Holder for the meters and control devices of a 400 V board. x is from its middle, y inward from its face, z from the steel shelf it stands on.

- Two snap-in instruments to IEC 61554 (bezel 96, cutout 92, depth 80) sit side by side at z = 270.
- A 35 mm device rail runs across at z = 120, with its lips at y = 34.5. It needs support at both ends.
- Rail devices are up to 90 high and fill x = -250 to 295, or the mirror image in the other half of the station. Their noses stand 27.5 in front of the face.
- With the outer cover off, a screwdriver must reach every rail terminal from the front.
- All devices together weigh 2.5 kg.
- Free room: x = ±360, and back to y = 150, where the wiring runs.

120 a year, indoors, down to -45 °C.

With 2.5 kg to carry, access shapes this panel more than strength does. It is a U of 2 mm DC01, 640 mm wide, 350 mm tall and 120 mm deep. Its sides make it stand by itself on the shelf, to which they are welded, and the device rail fits between them, with either end welded to a side.

One window, 600 x 140, lets all the rail devices through. It is 50 mm taller than they are, so a screwdriver gets at the terminals above and below. Because it is symmetrical, it suits either order of devices, and both halves of the station use the same panel.

The two instrument cutouts are 92.4 mm square on centres of 130 mm, which leaves 34 mm between bezels. Strips 34 mm high remain above the cutouts and between them and the window. The depth of 120 mm covers the 80 mm instruments and stays clear of the wiring.

CAD program (FreeCAD, mm):

```python
"""Instrument panel. With the outer cover off, a screwdriver reaches every terminal on the rail through its wide window."""

import FreeCAD as App
import Part
from FreeCAD import Vector

SHEET = 2
BREAKER = (330, 260, 350)
PANEL_HALF = 320
PANEL_DEPTH = 120
METER_XS = (-65, 65)
METER_Z = 270
DIN_Z = 120
DEVICE_H = 90


def block(half, front, r):
    """A full-height block from y = front backwards, with its two upright front edges rounded."""
    height = BREAKER[2]
    box = Part.makeBox(2 * half, PANEL_DEPTH, height, Vector(-half, front, 0))
    edges = [e for e in box.Edges
             if abs(e.CenterOfMass.y - front) < 1e-6 and abs(e.CenterOfMass.z - height / 2) < 1e-6]
    return box.makeFillet(r, edges)


def window(w, h, x, z, r=0):
    """A cutter through the front sheet, centred on (x, z), with corner radius r."""
    box = Part.makeBox(w, 3 * SHEET, h, Vector(x - w / 2, -SHEET, z - h / 2))
    if r:
        box = box.makeFillet(r, [e for e in box.Edges if abs(e.CenterOfMass.y - SHEET / 2) < 1e-6])
    return box


# The inside bend radius is one thickness
panel = block(PANEL_HALF, 0, 2 * SHEET).cut(block(PANEL_HALF - SHEET, SHEET, SHEET))
for x in METER_XS:
    panel = panel.cut(window(92.4, 92.4, x, METER_Z))  # IEC 61554
panel = panel.cut(window(2 * PANEL_HALF - 40, DEVICE_H + 50, 0, DIN_Z, 8))

result = panel
Part.show(result)
```
